The left side of a turning frame carries the idle pivot of a tilting head. A servo on the head swings over its top edge.

Distances are from the pan axis, heights from the table.
- Pivot: an M3 screw, 1.5 mm behind and 63.6 mm up, holds a 6 mm stub against the inner face.
- Floor: two tabs, 10 x 3 mm, 16 mm ahead and behind, 40.5 mm up.
- Front plate, 26.5 mm ahead: tabs 6 mm high and 3 mm thick at 42.2 and 55.8 mm, M3 screw at 49 mm.
- Rear plate, 26.5 mm behind: tabs 4 mm high and 3 mm thick at 41.2 and 52.7 mm, M3 screw at 47 mm.
- The servo's case comes down to 71.2 mm.
- The head shares a 20 N downward press between two pivots.
- Make 1,000 yearly for dry rooms.

The top edge is the tight spot. The servo comes down to 71.2 mm, so I stop the plate at 69.5 mm. That leaves 1.7 mm of air and still 4.2 mm of material above the 3.4 mm pivot hole.

All the neighbours meet it at right angles, which suits a flat 3 mm MDF plate cut by laser. Slots are 0.25 mm larger than their tabs both ways; the screws draw the front and rear plates tight in spite of that play.

The plate is 62 mm long, which leaves 2.9 mm outside the end slots. Its lower edge is at 37 mm, 1.9 mm below the floor's slots. The pivot needs no bearing here, because the stub is fixed to this plate and the head turns on it.

The model, in CadQuery:

```python
"""Left cheek."""

import cadquery as cq

T = 3  # MDF
SLOT_PLAY = 0.25  # takes up the scatter of sheet and cut; the screws draw the joints tight
SLOT_W = T + SLOT_PLAY
CORNER_R = 1.5
LONG_TAB = 10  # floor tabs
M3_CLEAR = 3.4
LEG_L = 30
INSERT_FLANGE_T = 0.5
SERVO_UP = 6.8
EAR_T = 2.5
BOSS_H = 4
BOSS_TOP = SERVO_UP + BOSS_H
SPLINE_H = 3
SPLINE_TOP = BOSS_TOP + SPLINE_H
HORN_TOP = SPLINE_TOP + 1.2
DRIVEN_Z = HORN_TOP - T  # the driven plate's near face, 1.2 clear of the gear cover
FOOT_H = 3
BASE_Z = FOOT_H
DECK_Z = BASE_Z + LEG_L - INSERT_FLANGE_T - T  # the legs end flush in their inserts, and nuts clamp the deck against the flanges
PAN_SERVO_Z = DECK_Z - EAR_T
YOKE_FLOOR_Z = PAN_SERVO_Z + DRIVEN_Z
YOKE_TAB_PITCH = 32
CHEEK_D, CHEEK_Z = 62, 37
LEFT_CHEEK_H = 32.5  # the release servo swings over it
CROSS_Y, CROSS_Z = 25, 39.2  # inner faces, lower edges
FRONT_CROSS_H, FRONT_TAB = 19.6, 6
REAR_CROSS_H, REAR_TAB = 15.5, 4  # lower, to clear the raised head
TILT_Y, TILT_Z = 1.5, 63.6


def joint_holes(width, pitch):
    """Two upright slots with a screw hole between them."""
    return (
        cq.Workplane("XY")
        .rarray(1, pitch, 1, 2)
        .rect(SLOT_W, width + SLOT_PLAY)
        .moveTo(0, 0)
        .circle(M3_CLEAR / 2)
        .extrude(T)
    )


def cheek(height):
    """Outline, end joints and floor slots; x runs to the rear from the pan axis, y up from the table."""
    front = joint_holes(FRONT_TAB, FRONT_CROSS_H - FRONT_TAB)
    rear = joint_holes(REAR_TAB, REAR_CROSS_H - REAR_TAB)
    floor_slots = (
        cq.Workplane("XY", origin=(0, YOKE_FLOOR_Z + T / 2, 0))
        .rarray(YOKE_TAB_PITCH, 1, 2, 1)
        .rect(LONG_TAB + SLOT_PLAY, SLOT_W)
        .extrude(T)
    )
    return (
        cq.Workplane("XY", origin=(0, CHEEK_Z + height / 2, 0))
        .rect(CHEEK_D, height)
        .extrude(T)
        .edges("|Z")
        .fillet(CORNER_R)
        .cut(front.translate((-CROSS_Y - T / 2, CROSS_Z + FRONT_CROSS_H / 2, 0)))
        .cut(rear.translate((CROSS_Y + T / 2, CROSS_Z + REAR_CROSS_H / 2, 0)))
        .cut(floor_slots)
    )


pivot_hole = (
    cq.Workplane("XY")
    .center(TILT_Y, TILT_Z)
    .circle(M3_CLEAR / 2)  # for the pivot stub's screw
    .extrude(T)
)

result = cheek(LEFT_CHEEK_H).cut(pivot_hole)
```
